Crimped contacts are pushed into a nylon connector housing from the rear and must lock there. This piece, fitted to the housing beforehand, does the locking. Datum: x = 0 at the housing's rear collar face, +x towards the front.

- Housing: bore 7.4 mm from x = −1.5 to 3.2, then a step down to 7.0 mm, narrowing to 6.6 mm at x = 8.5. It has no undercut to hook into.
- Contact: a 5.4 mm body passes through, followed by a 4.6 mm shank. The shoulder between them comes to rest at x = 8.7.
- Pull on the contact towards the rear: 80 N, if the cable's own clamp is slack.
- Wet nylon bears about 50 MPa.
- −40 to +85 °C, with the contact at up to 105 °C.
- 1,000,000 a year.

With no undercut to use, the piece must grip the bore by itself, and it must stay springy beside hot copper. I choose 301 stainless spring strip, 0.2 mm thick, cut and bent in a progressive die and wrapped into a six-sided ring.

The ring is 2 mm long and 7.5 mm over its corners when free. Pressing it into the 7.4 mm bore butts its 0.3 mm seam shut, and its front stands on the step.

Six tangs, 1.8 mm wide, run forward to x = 8.5 and close to 4.64 mm across on the free ring, or about 4.54 mm once it is pressed in. The contact's body then spreads them by 0.43 mm a side, and they snap in behind the shoulder with 0.2 mm to spare.

Six spurs point rearwards and outwards, so a pull digs them in. On the free ring they stand about 0.25 mm proud of the bore. Pressing it in takes back 0.05 mm a side, so they bear on about 6 × 1.8 × 0.2 = 2.16 mm². At 50 MPa that is 108 N, against the 80 N asked. It remains to be proved by test.

The model, in CadQuery:

```python
"""Retaining sleeve. Drawn free: its seat butts the seam shut, six spurs bite into the housing, and six tangs close behind the contact's shoulder."""

import math
import cadquery as cq

CLIP_SEAT_D = 7.4
CLIP_X = 3.2
CATCH_X = 8.7
END_PLAY = 0.2


class Crown:
    def __init__(self, facets, d, strip, bend_r, seam, tab_w, rear, front):
        self.facets = facets
        self.d = d
        self.strip = strip
        self.bend_r = bend_r
        self.seam = seam
        self.tab_w = tab_w
        self.rear = rear
        self.front = front


TAB_ROOT = 0.4
CLIP = Crown(facets=6, d=CLIP_SEAT_D + 0.1, strip=0.2, bend_r=0.8, seam=0.3, tab_w=1.8, rear=CLIP_X - 2, front=CLIP_X)
TANG, SPUR = [(CATCH_X - END_PLAY, 2.42)], [(CLIP.rear - 1, 3.85)]


def facet(c):
    """A crown's facet: from the axis to the middle of its strip, and its flat width."""
    centre, half = c.d / 2 - c.strip - c.bend_r, math.pi / c.facets
    return centre * math.cos(half) + c.bend_r + c.strip / 2, 2 * centre * math.sin(half)


def tab_line(c, tab):
    """The middle of a tab's strip, from the ring to the tip."""
    root = (c.front, c.front + TAB_ROOT) if tab[-1][0] > c.front else (c.rear, c.rear - TAB_ROOT)
    return [(x, facet(c)[0]) for x in root] + tab


def tab_strip(c, tab):
    """A tab in the XY plane, bent to the right on its way from the ring to the tip."""
    root, bend, tip = [cq.Vector(*p) for p in tab_line(c, tab)]
    up = cq.Vector(0, 0, 1)
    n0 = up.cross((bend - root).normalized())
    n1 = up.cross((tip - bend).normalized())
    mitre = (n0 + n1) * (c.strip / 2 / (1 + n0.dot(n1)))
    n0, n1 = n0 * (c.strip / 2), n1 * (c.strip / 2)
    inside, outside = bend - mitre, bend + mitre
    return (
        cq.Workplane("XY")
        .polyline([root - n0, inside, tip - n1, tip + n1, outside, root + n0])
        .close()
        .extrude(c.tab_w / 2, both=True)
        .edges(cq.selectors.NearestToPointSelector(inside.toTuple()))
        .fillet(c.bend_r)
        .edges(cq.selectors.NearestToPointSelector(outside.toTuple()))
        .fillet(c.bend_r + c.strip)
    )


def prism(c, apothem, bend_r):
    """A solid prism over the ring's length, rounded at every corner but the seam's."""
    return (
        cq.Workplane("YZ", origin=(c.rear, 0, 0))
        .polygon(c.facets, 2 * apothem / math.cos(math.pi / c.facets))
        .extrude(c.front - c.rear)
        .edges("|X and (not >Y)")
        .fillet(bend_r)
    )


def crown(c, *tabs):
    """A ring of flat facets, with its seam at one corner and the same tabs on every facet."""
    middle = facet(c)[0]
    seam = cq.Workplane("YZ", origin=(c.rear, 0, 0)).box(
        c.d, c.seam, c.front - c.rear, centered=(False, True, False)
    )
    ring = (
        prism(c, middle + c.strip / 2, c.bend_r + c.strip)
        .cut(prism(c, middle - c.strip / 2, c.bend_r))
        .cut(seam)
    )
    for tab in tabs:
        strip = tab_strip(c, tab)
        for i in range(c.facets):
            ring = ring.union(strip.rotate((0, 0, 0), (1, 0, 0), 90 + 360 / c.facets * i))
    return ring


result = crown(CLIP, TANG, SPUR)
```
